The leash handle of a toy dog is shaped like a paw, and its toes need raised pads in a second colour. They are fixed; only the large pad beside them is a button. Datum: the handle's parting plane z = 0, with z out of the face.
- Toe centres (x, y): (±23.7, 17.6) and (±8.8, 8.1).
- The front shell lies from z 8.4 to 10, with a 13.8 mm hole at each toe.
- A post from the back shell stands under each toe, 3.2 mm across at its tip, at z 11.5.
- The button's hidden flange comes within 8.7 mm of the two inner toe centres, at z 7.1 to 8.4.
- A child presses any toe with 30 N. None may come out.
- Smooth to touch. 100,000 handles a year, four toes each.

Four loose toes would be four small parts to place and to lose. They are moulded as one piece, joined by 4 mm wide bars hidden behind the shell.

Each toe is a 13.5 mm cap, domed to z 13, so it stands 3 mm proud. Round its foot runs a 15.2 mm flange, 1.3 mm thick. The shell's hole is 13.8 mm, so 0.7 mm of flange holds the toe in all round. The flange's 7.6 mm radius also clears the button's flange by 1.1 mm.

The caps are hollow with 1.3 mm walls, which keeps thick plastic from sinking on show faces. The crown's inside lies 0.2 mm above the middle of the post's flat tip. It is domed to a radius of 8 mm, so 1.6 mm out, at the tip's edge, it is 1.6²/(2 × 8) = 0.16 mm lower and only 0.04 mm is left. A 30 N press closes that 0.04 mm, lands on the tip's edge and goes down the post at 30/8 = 3.8 MPa over its section, so the bars carry little.

Injection-moulded ABS brings the colour with it, and the piece opens straight up and down.

The model, in FreeCAD:

```python
"""Toe pads. Four domed caps on flanges, joined behind the shell."""

import math
import FreeCAD as App
import Part
from FreeCAD import Vector

TOES = [(-23.7, 17.6), (-8.8, 8.1), (8.8, 8.1), (23.7, 17.6)]
TOE_D = 13.5
TOE_FLANGE = 15.2
PAD_HIGH = 3
PAD_WALL = 1.3
PAW_DEEP = 10
SHELL = 1.6


PAD_UNDER = PAW_DEEP - SHELL - PAD_WALL


def bar(a, b, wide):
    """A strip from centre to centre; its ends lie within the hollows of the caps."""
    dx, dy = b[0] - a[0], b[1] - a[1]
    strip = Part.makeBox(math.hypot(dx, dy), wide, PAD_WALL, Vector(0, -wide / 2, 0))
    strip.rotate(Vector(0, 0, 0), Vector(0, 0, 1), math.degrees(math.atan2(dy, dx)))
    return strip.translated(Vector(a[0], a[1], PAD_UNDER))


def toe_cap(inset):
    """A slightly conical wall under a dome that is level at its top."""
    top = PAW_DEEP + PAD_HIGH - inset
    rim_r, rim_z = TOE_D / 2 - inset - 0.1, PAW_DEEP + 0.3 - inset / 2
    wall = Part.makeCone(TOE_D / 2 - inset, rim_r, rim_z - PAD_UNDER, Vector(0, 0, PAD_UNDER))
    rise = top - rim_z
    radius = (rim_r**2 + rise**2) / (2 * rise)
    rim_angle = math.degrees(math.asin((radius - rise) / radius))
    dome = Part.makeSphere(radius, Vector(0, 0, top - radius), Vector(0, 0, 1), rim_angle, 90, 360)
    return wall.fuse(dome).removeSplitter()


outside, inside = toe_cap(0), toe_cap(PAD_WALL)
bars = [bar(a, b, 4) for a, b in zip(TOES, TOES[1:])]
flanges = [Part.makeCylinder(TOE_FLANGE / 2, PAD_WALL, Vector(x, y, PAD_UNDER)) for x, y in TOES]
caps = [outside.translated(Vector(x, y, 0)) for x, y in TOES]
pads = bars[0].multiFuse(bars[1:] + flanges + caps).removeSplitter()
for x, y in TOES:
    pads = pads.cut(inside.translated(Vector(x, y, 0)))

result = pads.removeSplitter()
Part.show(result)
```
